A 24 g satellite receiver with a compass stands on a 4 mm mast, 90 mm long, above the deck of a survey drone, and this part holds the mast upright and keeps its heading. The deck is 2 mm thick, with a 3.2 mm hole for an M3 x 8 screw from below and, 4 mm aft of it, a 2.1 mm hole for a 2 mm dowel 6 mm long. The mast's lowest 10 mm has a flat 0.5 mm deep that faces the nose, and it should come out for transport with one small key; 60 a year, in wind and vibration.

The brief asks for a true heading more than for strength. Nearly all of the part is round, so I turn it from 6061-T6, which is also non-magnetic beside the compass.

The foot is 12 mm across. Its M3 thread is 7.5 mm deep and takes the 6 mm of screw that comes through the deck. One screw would let the socket turn, so a 2 mm dowel sits 4 mm off centre in a hole 4 mm deep, glued in, or it would drop out through the deck. It can set 0.025 mm off centre in its 2.05 mm hole. With the dowel's 0.05 mm of play in the deck and the screw's 0.1 mm, that can turn the heading by 0.175 / 4, about 2.5 degrees at worst, until the screw is tight.

The mast stands 15 mm deep in a 4.1 mm bore, almost four diameters, so it can't rock much. An M3 grub thread enters from the nose side, 12.5 mm up. That is 2.5 mm above the foot of the mast, well within its flat, so the screw both holds the mast and squares it. Medium threadlocker keeps this screw and the one in the foot from backing out in the vibration; the grub screw takes a fresh drop each time the mast goes back in. The top 11 mm tapers to 6 mm, where there is no thread to house.

CAD program (FreeCAD, mm):

```python
"""Mast socket."""

import FreeCAD as App
import Part
from FreeCAD import Vector

M3 = 3
M3_CORE = 2.5
LEAD_IN = 0.3
MAST_SOCKET_D, MAST_SOCKET_H, MAST_CONE_H, MAST_TOP_D, MAST_SEAT = 12, 25, 11, 6, 15
MAST_THREAD, MAST_BORE = 7.5, 4.1
DOWEL_X = 4
DOWEL_HOLE = 2.05
DOWEL_DEPTH = 4
GRUB_Z = 12.5

r, floor = MAST_SOCKET_D / 2, MAST_SOCKET_H - MAST_SEAT
points = [(M3_CORE / 2, floor), (M3_CORE / 2, MAST_THREAD), (M3 / 2, MAST_THREAD), (M3 / 2, 0), (r - LEAD_IN, 0), (r, LEAD_IN),
          (r, MAST_SOCKET_H - MAST_CONE_H), (MAST_TOP_D / 2, MAST_SOCKET_H), (MAST_BORE / 2, MAST_SOCKET_H), (MAST_BORE / 2, floor)]
profile = Part.Face(Part.makePolygon([Vector(x, 0, z) for x, z in points + points[:1]]))
socket = profile.revolve(Vector(0, 0, 0), Vector(0, 0, 1), 360)

dowel = Part.makeCylinder(DOWEL_HOLE / 2, DOWEL_DEPTH, Vector(DOWEL_X, 0, 0))
socket = socket.cut(dowel)

grub = Part.makeCylinder(M3 / 2, r + 1)
grub.Placement = App.Placement(Vector(0, 0, GRUB_Z), App.Rotation(Vector(0, 1, 0), -90))
socket = socket.cut(grub)

result = socket
Part.show(result)
```
